Servos in a hobby robot must be changed from outside, where no spanner reaches the nuts behind the 3 mm plywood bracket. This part holds the two nuts of one servo ear.

- Nuts: two M3 locknuts, 5.5 mm across flats, 10 mm apart. The hexagon is 2.4 mm high and the whole nut 4 mm.
- Each nut must resist about 0.5 N m while its screw is driven.
- Towards the servo, the bracket has a notch for the lead's grommet. It ends 2.85 mm from the line through the nut centres and must stay open.
- Away from the servo, a wall stands 6.15 mm from that line.
- It sits on the flat back of the bracket, indoors and dry.
- Six are needed a year: two for each of three servos.

Two hexagonal holes in a flat plate stop the nuts from turning, so the keeper is laser-cut from 3 mm birch plywood and glued to the bracket. The holes are open behind, and a loose nut would drop out once its screw is withdrawn. So each nut is fixed in its hole with a little epoxy on its flats, kept off the thread. The plate is thicker than the 2.4 mm hexagon, so the flats bear on wood over their full height. The collar stands out behind.

The holes are 5.7 mm across flats, 0.2 mm over the nut, so it drops in but cannot turn.

The room decides the width. Towards the servo the plate stops 2 mm from the nut line, which leaves 0.85 mm to the grommet notch. This cuts the hexagons open on that side, but the other flats still hold. Away from the servo it reaches 5.7 mm, 0.45 mm short of the wall. At 21 mm long, it keeps more than 2 mm of wood outside each nut. The two outer corners are rounded to 3 mm.

The part in build123d (millimetres):

```python
"""Nut keeper. Holds the two nuts of a servo's ear captive behind its bracket, so that the servo is changed from outside."""

from build123d import *

PLY = 3
PLAY = 0.2  # of a nut in its laser-cut hole, across flats
NUT_FLATS = 5.5
EAR_PITCH = (49.5, 10)
KEEPER_X, KEEPER_W = (-2, 5.7), 21  # from a pair of ear holes, away from the case


def panel(x, y, mode=Mode.ADD):
    """A rectangle between two x and two y."""
    with Locations((sum(x) / 2, sum(y) / 2)):
        Rectangle(abs(x[1] - x[0]), abs(y[1] - y[0]), mode=mode)


with BuildPart() as keeper:
    with BuildSketch() as plan:
        panel(KEEPER_X, (-KEEPER_W / 2, KEEPER_W / 2))
        fillet(plan.vertices().group_by(Axis.X)[-1], 3)
        with GridLocations(0, EAR_PITCH[1], 1, 2):
            RegularPolygon((NUT_FLATS + PLAY) / 2, 6, major_radius=False, mode=Mode.SUBTRACT)
    extrude(amount=PLY)

result = keeper.part
```
